Four flooded thrusters in each underwater drone need a fixed frame for motor and bearings, 12,000 a year, that takes 13 N of thrust either way and 0.118 N m. Along the axis, with z toward the propeller and z = 0 at mid-length, the housing has a bore of at least 65.2 mm, a groove for a flange 71 mm across and 3 mm thick at z = 0, and two opposite slots 4.2 mm wide; the propeller, 57.6 mm across, turns between z = 0 and 17. The stator has a 9 mm bore and starts at z = −4.5, inside a rotor bell 28 mm across that starts at z = −5; two flanged bushes of 5.5 mm seat at z = 9.5 and −12. Three 1.8 mm motor cores come down 8.4 mm off the axis and leave outward at z = −19 through one of the slots, and a 28 mm nose cone closes on the frame at z = −14, held by two 2.2 mm screws 8.5 mm off the axis, a quarter turn from the slots; the cone's screw bosses seat at z = −19.

One moulding holds ring, arms, hub and bearing tube, so the bearings stay true to the bore and the propeller keeps its tip gap of about 1.5 mm. Glass-filled PBT keeps its size in water.

The ring has a 60 mm bore and is 44 mm long. Its 71 mm flange passes the thrust to the housing, and two keys pass the torque.

Four arms, 2 mm thick and 8 mm deep, stand edge on to the flow. Thrust bends each by 3.25 N x 16 mm over 21 mm³, or 2.4 MPa; peak torque gives about 6 MPa. Flow, not strength, sets their thickness.

The tube is 8.88 mm outside, which leaves a glue gap in the 9 mm stator bore. Both bush seats share one bore, moulded small and reamed in a single pass, so they line up.

A slot in the hub's plate and notches in the ring let the flat row of cores out. The mould parts at the flange outside and under the arms inside.

The part in FreeCAD (millimetres):

```python
"""Carrier. The ring, four arms, the hub and the bearing tube."""

import math
import FreeCAD as App
import Part
from FreeCAD import Vector

DRAFT = 0.6
BORE_R, RING_R, RING_HALF = 30, 32.5, 22
FLANGE_R, FLANGE_HALF = 35.5, 1.5
KEY_W, KEY_HALF, KEY_R = 4, 14, 36.5
ARM_Z, ARM_H, HUB_R = -14, 8, 14
PLATE_Z, PLATE_T = -12, 2.5
TUBE_D = 8.88
TUBE_END = 9.5
BUSH_D = 5.5
STACK_Z = -4.5
CORE_D = 1.8
LEAD_Y = 8.4
LEAD_SLOT = 2.4
CONE_SCREW_R = 8.5
CONE_SEAT = -19


def turned(*outline):
    """A solid of revolution about z through (radius, z) corners."""
    points = [Vector(r, 0, z) for r, z in outline]
    face = Part.Face(Part.makePolygon(points + points[:1]))
    return face.revolve(Vector(0, 0, 0), Vector(0, 0, 1), 360)


def peg(x, y, d, tip, root):
    """A drafted round boss or core pin along z, d across at its tip."""
    grow = abs(root - tip) * math.tan(math.radians(DRAFT))
    return Part.makeCone(d / 2, d / 2 + grow, abs(root - tip), Vector(x, y, tip), Vector(0, 0, root - tip))


def fin(x0, x1, y0, y1, tip, root):
    """A drafted rib or slot along z that covers that rectangle at its tip."""
    grow = abs(root - tip) * math.tan(math.radians(DRAFT))
    wires = []
    for z, g in ((tip, 0), (root, grow)):
        points = [Vector(x0 - g, y0 - g, z), Vector(x1 + g, y0 - g, z),
                  Vector(x1 + g, y1 + g, z), Vector(x0 - g, y1 + g, z)]
        wires.append(Part.makePolygon(points + points[:1]))
    return Part.makeLoft(wires, True, True)


def polar(shapes, count):
    """Copies of the shapes, evenly spaced about z."""
    return [s.rotated(Vector(0, 0, 0), Vector(0, 0, 1), i * 360 / count) for i in range(count) for s in shapes]


plate = PLATE_Z + PLATE_T
ring = turned((BORE_R + 0.2, -RING_HALF), (RING_R - 0.22, -RING_HALF), (RING_R, -FLANGE_HALF), (FLANGE_R, -FLANGE_HALF), (FLANGE_R, FLANGE_HALF), (RING_R, FLANGE_HALF),
              (RING_R - 0.22, RING_HALF), (BORE_R + 0.45, RING_HALF), (BORE_R, ARM_Z))
hub = turned((0, PLATE_Z), (HUB_R - 3, PLATE_Z), (HUB_R - 2.9, ARM_Z - 1.5), (HUB_R - 2, ARM_Z - 1.5), (HUB_R - 1.9, ARM_Z), (HUB_R, ARM_Z), (HUB_R - 0.1, ARM_Z + ARM_H),
             (HUB_R - 1.9, ARM_Z + ARM_H), (HUB_R - 2, plate), (TUBE_D / 2 + 1.1, plate), (TUBE_D / 2 + 1, STACK_Z), (TUBE_D / 2, STACK_Z), (TUBE_D / 2 - 0.15, TUBE_END - 0.3),
             (TUBE_D / 2 - 0.45, TUBE_END), (0, TUBE_END))
arms = polar([fin(HUB_R - 1, BORE_R + 1, -1, 1, ARM_Z + ARM_H, ARM_Z)], 4)
keys = polar([fin(0.15 - KEY_W / 2, KEY_W / 2 - 0.15, BORE_R + 1, KEY_R, way * KEY_HALF, 0) for way in (1, -1)], 2)
bosses = polar([peg(CONE_SCREW_R, 0, 4.8, CONE_SEAT, PLATE_Z + 1), fin(CONE_SCREW_R, HUB_R - 2.6, -2.1, 2.1, ARM_Z - 1.5, PLATE_Z + 1)], 2)
carrier = ring.multiFuse([hub] + arms + keys + bosses).removeSplitter()

carrier = carrier.cut(fin(-2.3, 2.3, -KEY_R, KEY_R, ARM_Z, -RING_HALF - 1))
for side in (1, -1):
    carrier = carrier.cut(peg(side * CONE_SCREW_R, 0, 1.6, plate + 1, CONE_SEAT - 1))
carrier = carrier.cut(Part.makeCylinder(BUSH_D / 2, 2 * RING_HALF, Vector(0, 0, -RING_HALF)))
carrier = carrier.cut(fin(-LEAD_SLOT / 2, LEAD_SLOT / 2, LEAD_Y - 1.6 * CORE_D, HUB_R - 1.8, plate + 1, ARM_Z - 1))

result = carrier.removeSplitter()
Part.show(result)
```
